The lower of two plates that hold the six arm roots of a spraying hexacopter. Datum: body centre, nose to -y; sizes in mm.
- Roots every 60° from +x. Each has M4 threads 122, 148 and 174 out, 13 either side of its axis, and 5 mm pegs 112 and 184 out.
- Each arm's lift pulls 2.2 kN outward here.
- Leg sockets: M4 screws at x ±104.5 and ±121.5, y ±51 and ±83.
- The canopy's rim ends 0.2 above the plate; corners (±78, ±186), (±122, ±161), (±139, ±112), (±167, ±64), (±200, ±25).
- M4 post at (0, 173). M3 screws: board (±50, ±50), camera (±25, -201), canopy blocks (±151, ±80) and (±145, ±90).
- Lead grommets, 22 mm, at (-90, ±21) and (90, -21).
- Hands grip the edge; spray reaches it.
- 200 a year.

The load lies in the plate's own plane, so a flat sheet does the job. I laser cut it from 2 mm 7075-T6. The six screws of a root hold 2.2 kN by clamping, about 370 N of friction each. If they slip, the inner peg bears before they do, since it has 0.1 mm of play all round and they have 0.25: 2.2 kN on 5 x 1.5 mm, as the peg's tip is chamfered by 0.5, is 293 MPa, about 60% of the sheet's yield of about 500 MPa. The peg is cast with the root and yields near 200 MPa, so it gives before the sheet does; then the six screws bear too, at no more than 46 MPa on 4 x 2 mm each.

The screw holes have clearance, so they can't aim an arm. The pegs do: the inner one sits in a 5.2 mm hole, and the outer one in a slot 7 mm long that lies along the root. The pair fixes the angle without fighting over the distance between pegs.

The outline runs 1 mm outside the canopy's rim. At the nose a tab 72 mm wide reaches y = -212, 11 mm past the camera's screws. Outside corners have 5 mm radii. Deburring breaks the edge on both faces for the hands, and the plate is anodised against spray.

The model, in CadQuery:

```python
"""Bottom plate."""

from math import atan2, degrees
import cadquery as cq

ARM_COUNT = 6
CLEAR = {3: 3.4, 4: 4.5, 5: 5.5}
LEG_X, LEG_Y = 108, 67  # where a leg's axis meets the bottom plate
PILLAR_X = 5
SOCKET_SCREWS = [(PILLAR_X + x, y) for x in (-8.5, 8.5) for y in (-16, 16)]
PLATE_T = 2
BODY_HALF = [(78, -186), (122, -161), (139, -112), (167, -64), (200, -25)]  # front right quarter of the canopy's rim
BOTTOM_MARGIN = 1
NOSE_TAB_W, NOSE_TAB_Y = 72, -212
GROMMET_D, GROMMETS = 22, [(-90, -21), (-90, 21), (90, -21)]
ROOT_IN = 104
ROOT_SCREWS = [(x, y) for x in (18, 44, 70) for y in (-13, 13)]  # from the root's inner end
ROOT_PEGS, PEG_D, PEG_PLAY, PEG_SLOT = [(8, 0), (80, 0)], 5, 0.2, 7  # they aim the root in both plates: the inner in a hole, the outer in a slot
CANOPY_WALL = 2
POST_Y = 173
BLOCK_T = 8
BLOCK_SCREWS = [(x, 0) for x in (-6, 6)]
CAMERA_Y = -187
CAMERA_SCREWS = [(x, -14) for x in (-25, 25)]
PDB_SCREWS = [(x, y) for x in (-50, 50) for y in (-50, 50)]
HEADINGS = [cq.Location((0, 0, 0), (0, 0, 1), 360 * k / ARM_COUNT) for k in range(ARM_COUNT)]
SIDES = [cq.Location((0, 0, 0), (0, 0, 1), angle) for angle in (0, 180)]
HIPS = [side * cq.Location((LEG_X, y, 0)) for side in SIDES for y in (-LEG_Y, LEG_Y)]
FLANK_ENDS = [[cq.Vector(sx * x, sy * y, 0) for x, y in BODY_HALF[2:4]][::sx * sy] for sx in (1, -1) for sy in (1, -1)]
FLANKS = [cq.Location((a + b) * 0.5, cq.Vector(0, 0, 1), degrees(atan2(a.y - b.y, a.x - b.x))) for a, b in FLANK_ENDS]  # on the canopy's rim, y outward
BLOCKS = [flank * cq.Location((0, -CANOPY_WALL - BLOCK_T / 2, 0)) for flank in FLANKS]


def body_outline(margin):
    right = BODY_HALF + [(x, -y) for x, y in BODY_HALF[::-1]]
    rim = cq.Workplane("XY").polyline(right + [(-x, y) for x, y in right[::-1]]).close()
    return rim.offset2D(margin, "intersection")


def spots(frames, points):
    """Where these points of each frame lie in plan."""
    return [(frame * cq.Location((x, y, 0))).toTuple()[0][:2] for frame in frames for x, y in points]


ROOT_HOLES = spots([heading * cq.Location((ROOT_IN, 0, 0)) for heading in HEADINGS], ROOT_SCREWS)
BLOCK_HOLES = spots(BLOCKS, BLOCK_SCREWS)
SOCKET_HOLES = spots(HIPS, SOCKET_SCREWS)
CAMERA_HOLES = [(x, CAMERA_Y + y) for x, y in CAMERA_SCREWS]

inner, outer = [ROOT_IN + x for x, _ in ROOT_PEGS]
nose_tab = cq.Workplane("XY").center(0, NOSE_TAB_Y / 2).rect(NOSE_TAB_W, -NOSE_TAB_Y).extrude(PLATE_T)

plate = (
    body_outline(BOTTOM_MARGIN)
    .extrude(PLATE_T)
    .union(nose_tab)
    .edges("|Z")
    .fillet(5)
)
plate = (
    plate.faces(">Z")
    .workplane(origin=(0, 0, 0))
    .pushPoints(GROMMETS)
    .hole(GROMMET_D)
    .pushPoints(ROOT_HOLES + SOCKET_HOLES + [(0, POST_Y)])
    .hole(CLEAR[4])
    .polarArray(inner, 0, 360, ARM_COUNT)
    .hole(PEG_D + PEG_PLAY)
    .polarArray(outer, 0, 360, ARM_COUNT)
    .slot2D(PEG_SLOT, PEG_D + PEG_PLAY)
    .cutBlind(-PLATE_T)
    .pushPoints(PDB_SCREWS + CAMERA_HOLES + BLOCK_HOLES)
    .hole(CLEAR[3])
)

result = plate
```
